The cross rail of a gantry lies on two flat bridge plates, already placed by dowels. This clamp holds it down; several stand along both sides of the rail. Measure out from the rail's middle and up from the plate.

- Rail: side face at 20 mm, with a slot open from 4.9 to 10.1 mm height. The slot's lower lip is 1.5 mm thick, and behind it there is free room to 15.5 mm.
- Plate: an M5 thread at 29.5 mm. Other threads that must stay usable begin at 40 mm.
- The tool carriage passes overhead at 20.5 mm.
- Along the rail, 21 mm is free for each clamp, between the plate's edge and other threads.
- An overhanging tool can lift the rail with 60 N at a single clamp, and the motion reverses constantly.

3,500 a year.

The shape is the same all along the rail, so it is sawn in 20 mm lengths from an extruded 6063-T6 profile. Only the screw hole is drilled and counterbored.

The clamp works as a lever. Its nose reaches 2.5 mm into the slot and bears on the lower lip; its heel, 2 mm wide, stands on the plate at the far edge. Between them the underside is relieved by 0.5 mm, so the clamp cannot rest anywhere else.

An M5 screw at 3 Nm pulls with about 3 kN. It stands 6 mm from the heel's middle, and the lip's middle 16 mm, so the nose presses with 3,000 x 6 / 16, about 1.1 kN. That is far above the 60 N of lift.

The nose is 4.5 mm high in a 5.2 mm slot and enters from the side. The body stays 0.2 mm off the rail, so it does not push it off its dowels. At 14 mm high, with the screw head sunk 5.2 mm, it clears the carriage by 6.5 mm.

CAD program (CadQuery, mm):

```python
"""Toe clamp."""

import cadquery as cq

CLEAR = {3: 3.4, 4: 4.5, 5: 5.5, 6: 6.6}
TRACK_Y = 20
RAIL_R = 0.4
SLOT_W = 5.2
SLOT_Z = 7.5
PLATE_W = 73
TOE_L, TOE_H, TOE_SCREW_Y, TOE_NOSE, TOE_NOSE_H, TOE_HEEL, TOE_RELIEF, TOE_PLAY = 20, 14, 29.5, 2.5, 4.5, 2, 0.5, 0.2
TOE_BORE = (9.5, 5.2)


def toe_clamp_section():
    """Drawn about the rail's middle: the nose bears on the lower lip of the side slot, the heel on the bridge plate."""
    face, back, lip = TRACK_Y + TOE_PLAY, PLATE_W / 2, SLOT_Z - SLOT_W / 2
    nose = TRACK_Y - TOE_NOSE
    return cq.Workplane("YZ").polyline([
        (face, TOE_RELIEF), (back - TOE_HEEL - 2 * TOE_RELIEF, TOE_RELIEF), (back - TOE_HEEL, 0), (back, 0), (back, TOE_H), (face, TOE_H),
        (face, lip + TOE_NOSE_H), (nose, lip + TOE_NOSE_H), (nose, lip), (face, lip),
    ]).close()


section = toe_clamp_section()
result = (
    section.extrude(TOE_L / 2, both=True)
    .edges("|X").fillet(RAIL_R)
    .faces(">Z").workplane(origin=(0, TOE_SCREW_Y, TOE_H))
    .cboreHole(CLEAR[5], TOE_BORE[0], TOE_BORE[1])
)
```
